A hinged box lid needs a stop at 105 degrees, one each side, 20,000 pieces a year. Work from the hinge axis, lid shut.

One pin sits on the lid, 168 ahead of the axis and 37 above it. The other sits on the box's side wall, 18 ahead and 37 above. Both are 5 mm in diameter with 2.6 mm between head and seat. The middles of those gaps lie in planes 6.2 mm apart, the lid's being further inboard. The piece must leave the lid free to move all the way, then stop it. If somebody leans on the open lid, one stay may see a pull of 300 N. Keep it under 14 mm wide, and make one piece serve both sides.

The distance between the pins is 150 mm shut, falls to 131 about half-way and is 151 at 105 degrees. A plain link can't follow that, so the stay has an eye on the lid's pin and a slot on the box's.

The slot's end centres lie 129 and 151 from the eye. The near end keeps about 2 mm clear of the pin, and the far end is the stop. Eye and slot are 5.2 wide for the 5 mm pins.

It is stamped from 2 mm S355, 11.5 wide, and zinc-plated. The 2 mm fits the 2.6 gap with play. A joggle between 25 and 45 from the eye makes up the 6.2 offset, well away from the slot. Turned over, the same piece fits the other side.

At 300 N the strips beside the slot see 24 MPa. The joggle is worse: the pull passes about 4.4 mm off its axis, which bends it to about 170 MPa. S355 carries that.

The part in OpenSCAD (millimetres):

```openscad
// Lid stay.

$fn = 96;

PIN_PLAY = 0.2;
BOX_W = 202;
BOX_T = 1.5;
HINGE_Y = 107;
HINGE_Z = 38.5;
LID_OPEN = 105;
HINGE_D = 5;
SHAFT_X = 93;
LEVER_W = 8;
LEVER_OUT = BOX_W / 2 - BOX_T - SHAFT_X;
INTERLOCK_PLAY = 0.8;
INTERLOCK_X = SHAFT_X + LEVER_OUT - LEVER_W - INTERLOCK_PLAY;
STAY_Y = -61;
STAY_PIN_Y = 89;
STAY_Z = 75.5;  // both pins, above the box's underside, lid shut; so high that the stay's tail swings clear of the M40 cable gland's locknut on the side wall
STAY_W = 11.5;
STAY_T = 2;
STAY_PLAY = 0.3;
STAY_JOGGLE = [25, 45];

BEND_STEPS = 8;

function heading(a, b) = atan2(b[1] - a[1], b[0] - a[0]);
function left(angle) = [-sin(angle), cos(angle)];

// One face of the sheet, offset to the left of its middle line, which bends with radius r.
function sheet_side(points, side, r) =
    let (last = len(points) - 1)
    concat(
        [points[0] + left(heading(points[0], points[1])) * side],
        [for (k = [1 : last - 1])
            let (
                a = heading(points[k - 1], points[k]),
                b = heading(points[k], points[k + 1]),
                turn = b - a,
                setback = r * tan(abs(turn) / 2),
                start = points[k] - [cos(a), sin(a)] * setback,
                centre = start + left(a) * sign(turn) * r
            )
            for (i = [0 : BEND_STEPS])
                centre - left(a + turn * i / BEND_STEPS) * (sign(turn) * r - side)],
        [points[last] + left(heading(points[last - 1], points[last])) * side]
    );

// The section of a sheet t thick along a middle line, with inside radius r at each bend.
module folded(points, t, r) {
    back = sheet_side(points, -t / 2, r + t / 2);
    polygon(concat(
        sheet_side(points, t / 2, r + t / 2),
        [for (i = [len(back) - 1 : -1 : 0]) back[i]]
    ));
}

module slot(from, to, width) {
    hull()
        for (x = [from, to])
            translate([x, 0])
                circle(d = width);
}

STAY_SHANK = STAY_T + 2 * STAY_PLAY;

// From its eye along +y. The pin is nearest with the lid half open; the slot's far end stops the lid past its balance.
eye = [STAY_Y - HINGE_Y, STAY_Z - HINGE_Z];
pin = [STAY_PIN_Y - HINGE_Y, STAY_Z - HINGE_Z];
eye_open = [
    eye[0] * cos(LID_OPEN) + eye[1] * sin(LID_OPEN),
    eye[1] * cos(LID_OPEN) - eye[0] * sin(LID_OPEN)
];
near = norm(eye) - norm(pin);
far = norm(eye_open - pin);
step = BOX_W / 2 - BOX_T - INTERLOCK_X - STAY_SHANK;
line = [[0, -STAY_W], [0, STAY_JOGGLE[0]], [step, STAY_JOGGLE[1]], [step, far + STAY_W]];

module stay() {
    intersection() {
        linear_extrude(height = 2 * STAY_W, center = true)
            folded(line, STAY_T, 2 * STAY_T);
        rotate([90, 0, 90])
            linear_extrude(height = 4 * step, center = true)
                difference() {
                    slot(0, far, STAY_W);
                    slot(near - 2 + PIN_PLAY / 2, far - PIN_PLAY / 2, HINGE_D + PIN_PLAY);
                    circle(d = HINGE_D + PIN_PLAY);
                }
    }
}

stay();
```
